Please design the negative electrode that lies on top of a wet blotting stack of 260 x 210 mm. At 0.5 A it gives off about 4 ml of hydrogen a minute, which must get away upward without leaving dead patches on the gel.

It is screwed to the face of an ABS frame, 280 x 252 mm with 5 mm corner chamfers. From the middle, the M4 screws stand at (-115, 119.5), (5, 119.5), (125, 119.5), (136, -15) and at the four points opposite through the centre. A steel strap is spot-welded to its back at the rear edge, y = 78 to 90. Salt buffer with methanol wets it, between 4 and 45 °C. Laboratories replace it themselves. Build rate is 1,500 a year, and the shop has no leveller.

Hydrogen rises against the underside of this plate, so the holes must be small and close together. I use 2 mm holes at 4 mm pitch in staggered rows 3.46 mm apart. That opens 3.14/13.84, or 23% of the field, and no point between three neighbouring holes is more than about 1.3 mm from an edge.

The negative side isn't oxidised, so stainless 316 lasts without plating. The sheet is 0.91 mm thick. The webs are 2 mm, over twice the thickness, and a cluster tool can punch the roughly 4,900 holes. Punching bows the sheet, so it goes out to be levelled before the strap is welded on.

The outline is 280 x 251 mm, with the frame's chamfers. The screw holes are 5.3 mm: a corner screw, 173 mm out, shifts 173 x 64e-6 x 25 = 0.3 mm between 20 and 45 °C, and the hole allows 0.65 mm. The small holes stop short of the screws.

CAD program (build123d, mm):

```python
"""Cathode."""

from math import hypot
from build123d import *

PLATE_L = 280
CATHODE_W = 251
CATHODE_CORNER = 5
CATHODE_T = 0.91
CATHODE_HOLE, CATHODE_PITCH, CATHODE_ROW, CATHODE_COUNT = 2, 4, 3.46, (80, 62)
SCREW_X, SCREW_Y = 136, 119.5  # the heads clear 260 x 210 paper
PLATE_HOLE = 5.3  # room for the ABS frame to grow behind the plate from 4 to 45 C
CATHODE_SCREWS = [(s * x, s * y) for s in (1, -1) for x, y in [*((x, SCREW_Y) for x in (-115, 5, 125)), (SCREW_X, -15)]]


def perforated(outline, holes, thickness):
    """A plate with thousands of holes (x, y, d)."""
    face = Face(outline.face().outer_wire(), [Wire.make_circle(d / 2, Plane((x, y, 0))) for x, y, d in holes])
    return Part([Solid.extrude(face, (0, 0, thickness))])


CATHODE_GRID = {(i, j): ((i - (CATHODE_COUNT[0] - 1) / 2) * CATHODE_ROW, (j + i % 2 / 2 - CATHODE_COUNT[1] / 2 + 0.25) * CATHODE_PITCH) for i in range(CATHODE_COUNT[0]) for j in range(CATHODE_COUNT[1])}
CATHODE_HOLES = {k: (x, y) for k, (x, y) in CATHODE_GRID.items()
                 if abs(x) + abs(y) < (PLATE_L + CATHODE_W) / 2 - CATHODE_CORNER - 2.5 and all(hypot(x - u, y - v) > PLATE_HOLE / 2 + CATHODE_HOLE + 0.2 for u, v in CATHODE_SCREWS)}

with BuildSketch() as s:
    Rectangle(PLATE_L, CATHODE_W)
    chamfer(s.vertices(), CATHODE_CORNER)

result = perforated(s.sketch, [(*at, CATHODE_HOLE) for at in CATHODE_HOLES.values()] + [(*at, PLATE_HOLE) for at in CATHODE_SCREWS], CATHODE_T)
```
